- The top sheet of a suction box. A porous felt belt slides over it, and air is drawn down through belt and sheet to hold work flat.
- Datum: centre of the box. The box measures 1720 mm in x and 739 in y.
- Below it, bonded: 20 mm wide bars round the rim, and 3 mm ribs along x at y = ±70 and ±210.
- Six M5 button-head screws clamp the end bars at x = 0 and ±700, y = ±359.5. The heads are 9.5 across and 2.75 high, and rest on the bars. They must not touch the belt.
- The box empties through one 42 mm bore.
- Loads: 1000 N from a knee; 30 kPa suction.
- Lint passes through the belt.
- 800 a year.

Stiffness between the ribs sets the gauge. Let a 140 mm wide strip, fixed at ribs 140 mm apart, take the whole 1000 N. In 4 mm aluminium it bends about 0.27 mm at 47 MPa. At 3 mm it would bend 0.65 mm. The knee is gone when the knife cuts, but the suction stays: 30 kPa bends the same strip 0.08 mm, and would bend it 0.19 mm at 3 mm, which the belt and the cut would follow.

Air enters through 290 holes of 4 mm, in 29 columns 56 mm apart and 10 rows 70 mm apart. The rows fall at least 35 mm from the ribs, so no rib blocks a hole. Their area is 290 × 12.6 = 3640 mm², 2.6 times that of the outlet bore, so the sheet is not the main throttle.

Six 12 mm holes let the screw heads sit on the bars. The heads then lie 1.25 mm below the surface.

5052-H32 sheet is laser-cut flat, 1720 x 739, with all holes in the same cut. There are no folds or threads. The rim and the holes are then sanded on the belt's side to a 0.2 to 0.5 mm edge break, which is not drawn, so that no burr catches the felt.

The part in CadQuery (millimetres):

```python
"""Deck skin. The origin is over the centre of the box, on the sheet's underside; the belt slides on the upper face."""

import cadquery as cq

DECK_W = 1720
ZONE_L = 740
ZONE_GAP = 1
DECK_BAR = 20
BOX_L = ZONE_L - ZONE_GAP
DECK_SKIN_T = 4
DECK_SCREW_X = (-700, 0, 700)
DECK_SCREWS = [(x, s * (BOX_L - DECK_BAR) / 2) for x in DECK_SCREW_X for s in (-1, 1)]

skin = (
    cq.Workplane("XY")
    .rect(DECK_W, BOX_L)
    .rarray(56, 70, 29, 10)
    .circle(2)
    .pushPoints(DECK_SCREWS)
    .circle(6)
    .extrude(DECK_SKIN_T)
)

result = skin
```
